- Closes the left side of an indoor robot over its drive wheel, and comes off by hand.
- Datum: the floor under the wheel axle. The cover's flat face lies 237 mm from the vehicle's middle.
- Span: from 40 to 370 mm high and about 230 mm fore and aft, where the end covers take over.
- Hatch: a separate one fills the upper rear corner, above 324 mm. Its front edge leans from 110 mm behind the axle at the foot to 80 mm behind at the top.
- Steel faces for 3 mm thick magnets: 230.8 mm out, at 340 mm high (0, 73 and 146 mm ahead) and 105 mm high (180 mm behind, 185 mm ahead).
- Pegs: two of 6 mm, separate pieces glued inside the cover, carry it in 6.6 mm holes in the upper steel, 352 mm high, 9 and 137 mm ahead.
- Light unit: 201 mm across, centred 191 mm high, held by three M3 screws on a 45 mm radius; its lead enters 58 mm above centre.
- Laser scanner: its view, 169 to 214 mm high, must stay open ahead of the light unit.
- Tyre: 200 mm, outer face 225 mm out, moving 15 mm up and down. The wheel's end screw reaches 225 mm.
- 200 a year; knocks and wiping.

A shallow shell this large, at 200 a year, suits thermoforming: one tool, then routing. It is ABS with a 3 mm wall, which takes knocks and paint. The rim is 17 mm deep with 3° of draft so that it leaves the tool, and each curved end has a bevel 10 mm wide and 5 mm deep.

The light unit sits in a recess 204 mm across and 5 mm deep. Its inside lies 237 − 5 − 3 = 229 mm out, 4 mm clear of the wheel's end screw. A shallow cone, 284 mm across at its foot, rises round the recess. Three screw holes and an 18 mm lead hole pierce its floor.

From the recess forward, a channel drops away at 35° over the scanner's height, so the beam leaves freely.

The lower lip would reach 220 mm, 5 mm into the tyre. A notch cuts it back by 7 mm and leaves 2 mm. Inside, the flat face lies 234 mm out, which leaves 0.2 mm for the glue behind the 3 mm magnets, so that they lie on the steel. They only pull the cover on; the two pegs carry its weight.

CAD program (CadQuery, mm):

```python
"""Left side cover.

Its flat face lies on z = 0, z points out of the vehicle and y is the height above the floor.
The right cover is built first, with its front toward +x, and mirrored: the left one's front lies toward -x.
"""

import math
import cadquery as cq

FAR = 1000  # reaches past any piece
WALL = 3  # formed ABS covers
CLEAR = {3: 3.4, 4: 4.5, 5: 5.5, 6: 6.6, 8: 9}  # ISO 273
HEM_Z = 40
BASE_TOP = 370
SLOT_Z = (169, 214)
SLOT_END = 122
DRAFT = 3
EDGE_R = 4
INNER_R = 1.8
RIDGE_R = 1.2
SIDE_DEPTH, SIDE_BEVEL = 17, (10, 5)  # width and depth of the bevel along each curved end
DISC_Z = 191
SIDE_REAR = ((-188, BASE_TOP), (-233, DISC_Z), (-203, HEM_Z))
SIDE_FRONT = ((200, HEM_Z), (229, DISC_Z), (187, BASE_TOP))
HATCH_Z, HATCH_X, HATCH_R = 324, (-110, -80), 22
SWELL_R, SWELL_H = 142, 9
RECESS_R, RECESS_DEPTH = 102, 5
TYRE_NOTCH = (180, 7, 24)  # the cutter's travel, the depth and the cutter's diameter, in the side cover's lower lip
DISC_SCREWS = [(45 * math.cos(math.radians(a)), 45 * math.sin(math.radians(a))) for a in (30, 150, 270)]
DISC_LEAD, DISC_LEAD_D = (0, 58), 18
LEAD_IN = 0.5


def tan(degrees):
    return math.tan(math.radians(degrees))


def end_circle(end):
    """The centre and radius of one curved end."""
    arc = cq.Edge.makeThreePointArc(*[cq.Vector(*p) for p in end])
    return arc.arcCenter(), arc.radius()


def side_outline(inset):
    """The side cover, seen from the side."""
    centre, radius = end_circle(SIDE_REAR)
    rear_x = centre.x - math.sqrt(radius**2 - (HATCH_Z - centre.y) ** 2)
    lean = math.atan2(BASE_TOP - HATCH_Z, HATCH_X[1] - HATCH_X[0])
    reach = HATCH_R * math.tan(lean / 2)  # from the hatch's corner to the ends of its rounding
    outline = (
        cq.Workplane("XY")
        .moveTo(*SIDE_REAR[2])
        .lineTo(*SIDE_FRONT[0])
        .threePointArc(SIDE_FRONT[1], SIDE_FRONT[2])
        .lineTo(HATCH_X[1], BASE_TOP)
        .lineTo(HATCH_X[0] + reach * math.cos(lean), HATCH_Z + reach * math.sin(lean))
        .tangentArcPoint((HATCH_X[0] - reach, HATCH_Z), relative=False)
        .lineTo(rear_x, HATCH_Z)
        .threePointArc(SIDE_REAR[1], SIDE_REAR[2])
        .close()
    )
    if inset:
        outline = outline.offset2D(-inset, "intersection")
    return outline.val()


def end_bevel(end, inset):
    """What the bevel along one curved end leaves of the side cover."""
    (centre, radius), (wide, deep) = end_circle(end), SIDE_BEVEL
    sunk, height = inset * math.hypot(wide, deep) / wide, 4 * SIDE_DEPTH
    middle, spread = radius - wide, height * wide / deep
    return (
        cq.Workplane("YZ", origin=(centre.x, centre.y, -sunk))
        .polyline([(0, -height / 2), (middle + spread / 2, -height / 2), (middle - spread / 2, height / 2), (0, height / 2)])
        .close()
        .revolve(360, (0, 0, 0), (0, 1, 0))
    )


def side_body(inset, past=0):
    """The side cover's outside, or with an inset its room. Its face lies on z = 0, and y is the height."""
    depth = SIDE_DEPTH + past
    sections = [
        side_outline(inset + (z + SIDE_DEPTH) * tan(DRAFT)).moved(cq.Location(cq.Vector(0, 0, z)))
        for z in (-depth, -inset)
    ]
    body = cq.Workplane(obj=cq.Solid.makeLoft(sections, True))
    for end in (SIDE_REAR, SIDE_FRONT):
        body = body.intersect(end_bevel(end, inset))
    body = (
        body.edges()
        .filter(lambda e: e.BoundingBox().zmin > -SIDE_DEPTH + 1)
        .fillet(INNER_R if inset else EDGE_R)
    )
    swell = cq.Solid.makeCone(SWELL_R, RECESS_R, SWELL_H, cq.Vector(0, DISC_Z, -inset))
    return (
        body.union(cq.Workplane(obj=swell))
        .cut(light_recess(inset))
        .edges(">Z")
        .fillet(RIDGE_R)
        .cut(scan_channel(inset))
    )


def light_recess(inset):
    height = 2 * SIDE_DEPTH
    recess = cq.Solid.makeCone(
        RECESS_R + inset,
        RECESS_R + inset + height * tan(DRAFT),
        height,
        cq.Vector(0, DISC_Z, -RECESS_DEPTH - inset),
    )
    return cq.Workplane(obj=recess).edges("<Z").fillet(LEAD_IN + inset)


def scan_channel(inset):
    """The laser slot, which falls from the light recess at 35 degrees."""
    half, deep, top = (SLOT_Z[1] - SLOT_Z[0]) / 2 + inset, 2 * SIDE_DEPTH, SIDE_DEPTH
    middle, floor, knee = sum(SLOT_Z) / 2, -RECESS_DEPTH - inset + LEAD_IN, RECESS_R + 1 - inset / 3
    sides = (
        cq.Workplane("YZ")
        .polyline([(middle + k * (half + z * tan(DRAFT)), z) for k, z in ((-1, -deep), (1, -deep), (1, top), (-1, top))])
        .close()
        .extrude(FAR, both=True)
    )
    return (
        cq.Workplane("XZ")
        .polyline([
            (RECESS_R / 2, top),
            (RECESS_R / 2, floor),
            (knee, floor),
            (knee + (deep + floor) / tan(35), -deep),
            (FAR / 2, -deep),
            (FAR / 2, top),
        ])
        .close()
        .extrude(FAR, both=True)
        .intersect(sides)
        .edges()
        .filter(
            lambda e: e.Center().z < top - 1
            and RECESS_R / 2 + 1 < e.Center().x < SLOT_END + SIDE_DEPTH
            and abs(e.Center().y - middle) > 1
        )
        .fillet(LEAD_IN + inset)
    )


def make_right_side_cover():
    travel, deep, d = TYRE_NOTCH
    tyre_notch = (
        cq.Workplane("XY", origin=(0, HEM_Z - d / 4, -SIDE_DEPTH - deep))
        .slot2D(travel + d, d)
        .extrude(2 * deep)
    )
    disc = cq.Workplane("XY", origin=(0, DISC_Z, 0))
    screws = disc.pushPoints(DISC_SCREWS).circle(CLEAR[3] / 2).extrude(FAR, both=True)
    lead = cq.Workplane("XY", origin=(0, DISC_Z, 0)).center(*DISC_LEAD).circle(DISC_LEAD_D / 2).extrude(FAR, both=True)
    return side_body(0).cut(side_body(WALL, 1)).cut(tyre_notch).cut(screws).cut(lead)


result = make_right_side_cover().mirror("YZ")
```
